- 20,000 a year, for a vacuum cup on a fast robot arm; at most 10 g each.
- It joins the cup's moulded rubber body to the holder and passes the air.
- Holder: G1/4 male stud with 12 mm of thread, on the axis from above. Its ring seals on the top face. Tightened to 10 N m with a 17 mm spanner.
- Datum: top face of the rubber collar. The connector may rise 10 mm above it.
- Rubber outside: 26 mm across to 4.8 mm below the datum, a 24 mm neck at 6.3 mm, then a 17.2 mm hub from 6.8 to 12.3 mm with a 6.5 mm air hole and eight air channels, 1.4 mm deep, across its lower face. Keep at least 0.8 mm of rubber over the metal.
- The mould must shut on bare metal at the datum. Below it the rubber bonds to the primed metal in the cure.
- Loads through the rubber: 68 N pull; 62 N sideways, 12.3 mm below the datum.
- Air passage at least 4 mm; oil mist.

A threaded round part with a square sealing face suits turning from bar. In 6061-T6 its 2.8 cm³ weighs 7.6 g; steel would weigh 22 g.

The thread is full for 12.5 mm, so the 12 mm stud seats on its ring. A 2.7 mm relief follows, then a floor with a 5 mm air bore. To fit that depth, the body reaches 10 mm below the datum and only 7 mm above. That leaves 0.9 mm of rubber between the metal and the hub's channels.

Flats 16.9 mm apart are milled on the 20 mm boss. They leave a closed sealing ring just 1.75 mm wide, which limits the choice of ring.

The 23 mm flange gives the mould a 1.5 mm ledge and leaves 1.5 mm of rubber in the collar. The bond to the primed metal carries the pull: 68 N over some 300 mm² of the flange's side is 0.2 MPa, little for a cured bond. A half-round groove backs it against pull, and a knurl below the groove, drawn plain, against turning. Buried edges below the groove are rounded 0.4 mm to spare the rubber.

Tightening presses 10 / (0.2 × 0.01316) = 3,800 N onto the 109 mm² top face, 35 MPa.

The part in FreeCAD (millimetres):

```python
"""Connector."""

import math

import FreeCAD as App
import Part
from FreeCAD import Vector

boss_h = 7
boss_d = 20
boss_chamfer = 1
boss_root_r = 0.2
across_flats = 16.9  # for a 17 mm spanner, DIN 475; the play comes off the flats
flange_d = 23
flange_h = 4.5
key_w = 1.5  # half-round groove that keys the rubber against pulling off
key_z = -1.75
buried_r = 0.4  # keeps the buried edges from cutting the rubber
stub_d = 15.2  # backs the hub
stub_depth = 10  # below the top of the flange
stub_cone = 2.2  # 45 degree cone between stub and flange
thread_d = 13.157
mouth_d = 13.4
thread_depth = 12.5  # full thread all the way, so the 12 mm stud of ISO 1179 seats on its ring
relief_d = 13.4  # the thread runs out into this groove
relief_w = 2.7  # two pitches
port_depth = thread_depth + relief_w  # to a flat floor
air_bore_d = 5


def outline(corners):
    """A closed face through (radius, height) corners; a third number rounds that corner."""
    points = [Vector(corner[0], 0, corner[1]) for corner in corners]
    runs = []  # one point for a sharp corner; start, middle and end of the arc for a round one
    for i, corner in enumerate(corners):
        point = points[i]
        if len(corner) == 2:
            runs.append([point])
            continue
        size = corner[2]
        back = (points[i - 1] - point).normalize()
        ahead = (points[(i + 1) % len(points)] - point).normalize()
        half = back.getAngle(ahead) / 2
        inward = (back + ahead).normalize()
        setback = size / math.tan(half)
        runs.append([
            point + back * setback,
            point + inward * (size / math.sin(half) - size),
            point + ahead * setback,
        ])
    edges = []
    for i, run in enumerate(runs):
        if len(run) == 3:
            edges.append(Part.Arc(*run).toShape())
        edges.append(Part.LineSegment(run[-1], runs[(i + 1) % len(runs)][0]).toShape())
    return Part.Face(Part.Wire(edges))


def turn(face):
    """The solid that a half section sweeps around Z."""
    return face.revolve(Vector(0, 0, 0), Vector(0, 0, 1), 360)


def connector_body():
    """The connector's turned outside, with the keying groove."""
    flange_r, stub_r = flange_d / 2, stub_d / 2
    turned = turn(outline([
        (0, boss_h), (boss_d / 2 - boss_chamfer, boss_h), (boss_d / 2, boss_h - boss_chamfer), (boss_d / 2, 0, boss_root_r),
        (flange_r, 0), (flange_r, -flange_h, buried_r), (stub_r + stub_cone, -flange_h, buried_r),
        (stub_r, -flange_h - stub_cone, buried_r), (stub_r, -stub_depth, buried_r), (0, -stub_depth),
    ]))
    return turned.cut(Part.makeTorus(flange_r, key_w / 2, Vector(0, 0, key_z)))


thread_foot, floor = boss_h - thread_depth, boss_h - port_depth
port = turn(outline([
    (0, boss_h), (mouth_d / 2, boss_h), (thread_d / 2, boss_h - (mouth_d - thread_d) / 2),
    (thread_d / 2, thread_foot), (relief_d / 2, thread_foot), (relief_d / 2, floor), (0, floor),
]))
connector = connector_body().cut(port)
connector = connector.cut(Part.makeCylinder(air_bore_d / 2, stub_depth + boss_h, Vector(0, 0, -stub_depth)))

# Spanner flats, down to the flange
flat = Part.makeBox(flange_d, boss_d, 2 * boss_h, Vector(-flange_d / 2, across_flats / 2, 0))
root = [e for e in flat.Edges if e.CenterOfMass.distanceToPoint(Vector(0, across_flats / 2, 0)) < 0.001]
flat = flat.makeFillet(boss_root_r, root)
connector = connector.cut(flat)
connector = connector.cut(flat.rotated(Vector(0, 0, 0), Vector(0, 0, 1), 180))

result = connector.removeSplitter()
Part.show(result)
```
